Low in a drone's landing gear, a cross bar ties the left and right sides together. At each end it meets a fore-and-aft brace at a right angle. Design the fitting for this joint, such that it goes on after the brace is in place.

- Brace: 20 mm tube running through, with a 4.5 mm hole where the two axes meet.
- Cross bar: 16 mm tube, 1.5 mm wall, ending 0.5 mm short of the brace's surface, with a 4.5 mm hole 28 mm from the brace's axis.
- Both holes stand square to the plane of the tubes and take M4 x 40 screws with locknuts.
- Load: 500 N along the cross bar, either way, in a hard landing.
- Wet, with crop chemicals.
- Two joints in each machine, 300 machines a year.

To go on over a fixed brace, the fitting has to split. I split it in the plane of both tubes and make the halves identical, so one mould gives all 1,200 pieces. The material is PA6-GF30.

A half wraps the brace over 46 mm and the bar to 40 mm from the brace's axis, with 3 mm walls and a web in the corners. The halves stay 1 mm apart, so that the screws clamp the tubes and not the faces.

Each screw passes through a 10 mm boss that rises 16 mm from the split; head to nut is then 32 mm, which suits an M4 x 40. At the bar's screw the two bosses bear on 2 x 8 x 4 = 64 mm², so 500 N makes 8 MPa, even with no grip from the clamp. Outer faces have 1° of draft.

The model, in OpenSCAD:

```openscad
// Bar tee.

$fn = 96;

CLEAR = 4.5;  // clearance hole for an M4 screw
DRAFT = 1;
SKID_D = 20;
BAR_D = 16;
TEE_WALL = 3;
TEE_GAP = 1;
TEE_BOSS_D = 10;
TEE_BOSS_H = 16;
TEE_SCREW = 18;
TEE_RUN = 15;
TEE_BRANCH = 30;
eps = 0.01;

// A convex outline extruded upwards, its sides leaning in by DRAFT.
module drafted(height) {
    hull() {
        linear_extrude(eps) children();
        translate([0, 0, height - eps])
            linear_extrude(eps) offset(delta = -height * tan(DRAFT)) children();
    }
}

// One screw goes through each tube.
function tee_screws(run) = [[0, 0], [0, run / 2 + TEE_SCREW]];

// The two tubes that a tee holds: the run along x, the branch along y.
module tee_room(run, branch) {
    rotate([0, 90, 0]) cylinder(d = run, h = 100, center = true);
    rotate([-90, 0, 0]) cylinder(d = branch, h = 60);
}

module tee_half(run, branch) {
    half_run = branch / 2 + TEE_RUN;
    reach = run / 2 + TEE_BRANCH;
    web = [
        [half_run - 2, 0],
        [half_run - 2, run / 2 + TEE_WALL],
        [branch / 2 + 1, reach - 6]
    ];

    difference() {
        intersection() {
            union() {
                rotate([0, 90, 0])
                    cylinder(r = run / 2 + TEE_WALL, h = 100, center = true);
                translate([0, -TEE_WALL, 0]) rotate([-90, 0, 0])
                    cylinder(r = branch / 2 + TEE_WALL, h = 60);
                drafted(TEE_GAP / 2 + TEE_WALL)
                    polygon(concat(web, [for (i = [2:-1:0]) [-web[i][0], web[i][1]]]));
                for (p = tee_screws(run))
                    translate(p)
                        cylinder(r1 = TEE_BOSS_D / 2 + 0.3, r2 = TEE_BOSS_D / 2, h = TEE_BOSS_H);
            }
            translate([0, 0, TEE_GAP / 2])
                drafted(20)
                    translate([-half_run, -30]) square([2 * half_run, reach + 30]);
        }
        for (p = tee_screws(run))
            translate([p[0], p[1], -eps])
                cylinder(d = CLEAR, h = TEE_BOSS_H + 2 * eps);
        tee_room(run, branch);
    }
}

tee_half(SKID_D, BAR_D);
```
